A powered hip pushes on the front of the thigh through a shell. This piece connects the shell to the link above it. Positions are (forward, down) from the hip axis, in mm.

- Upper link: a pocket 28.3 wide and 6 deep, open downward, starting 82 down and ending with the link at 153. Two M5 screws at (0, 92) and (0, 106).
- Thigh shell: lies flat on the inner face, held by M4 screws at (0, 196), (1.9, 222.9) and (26.4, 243.5).
- Upper cuff: one M4 screw at (0, 140). Its head lies in a window through the upper link, 20 wide and from 120 to 147 down.
- Load: 159 N fore-and-aft, 252 down and up to 105 inward of the inner face; 318 N at peak.
- It must lie flush in the pocket and suit either leg.
- Worn outdoors in rain and snow. Quantity: 100 a year.

All its neighbours lie flat against it. A flat plate is enough: 6 mm 7075, cut by laser, with drilled holes and an anodised finish. Having no handed features, the same piece is turned over for the other leg.

It is 28 mm wide, which leaves 0.15 a side in the pocket, and its top corners are rounded by 4 mm. Below 212 the strip curves forward on a 32 mm radius through 80 degrees, so that it runs under the last two shell screws.

The highest moment at a hole is at the lower M5: 159 N × 146 mm = 23 N m. With the 5.5 mm hole taken off, the section modulus is 778 mm³, which gives 30 MPa, or 60 at peak. The push lies up to 108 mm inward of the plate's middle, so it also twists the strip: 17.2 N m / (0.29 × 28 × 6²) is 59 MPa of shear, 118 at peak.

The model, in CadQuery:

```python
"""Lower link. x runs rearward and y up from the hip axis, so the brief's (forward, down) places have both signs reversed here."""

import math
import cadquery as cq

CLEAR = {2: 2.4, 3: 3.4, 4: 4.5, 5: 5.5}


def sin(a):
    return math.sin(math.radians(a))


def cos(a):
    return math.cos(math.radians(a))


def knee_arc(r, a):
    """Point at angle a on the arc of radius r about the centre of the bend."""
    return (r * cos(a) - J_R, J_KNEE - r * sin(a))


KNUCKLE_X = 66
LINK_SCREWS = (26, 40)
J_W, J_T, J_TOP, J_KNEE, J_R, J_SWEEP = 28, 6, -84, -212, 32, 80
SHELL_SCREWS = [(0, -196), *[knee_arc(J_R, a) for a in (20, J_SWEEP)]]
CUFF_SCREW_H = -140

R_OUT, R_IN = J_R + J_W / 2, J_R - J_W / 2
end_x, end_y = knee_arc(J_R, J_SWEEP)
tip = (end_x - J_W / 2 * sin(J_SWEEP), end_y - J_W / 2 * cos(J_SWEEP))

result = (
    cq.Workplane("XY")
    .moveTo(-J_W / 2, J_TOP)
    .lineTo(J_W / 2, J_TOP)
    .lineTo(J_W / 2, J_KNEE)
    .threePointArc(knee_arc(R_OUT, J_SWEEP / 2), knee_arc(R_OUT, J_SWEEP))
    .threePointArc(tip, knee_arc(R_IN, J_SWEEP))
    .threePointArc(knee_arc(R_IN, J_SWEEP / 2), (-J_W / 2, J_KNEE))
    .close()
    .extrude(J_T)
    .edges("|Z and >Y")
    .fillet(4)
    .faces(">Z")
    .workplane(origin=(0, 0, 0))
    .pushPoints([(0, -KNUCKLE_X - x) for x in LINK_SCREWS])
    .hole(CLEAR[5])
    .faces(">Z")
    .workplane(origin=(0, 0, 0))
    .pushPoints([(0, CUFF_SCREW_H), *SHELL_SCREWS])
    .hole(CLEAR[4])
)
```
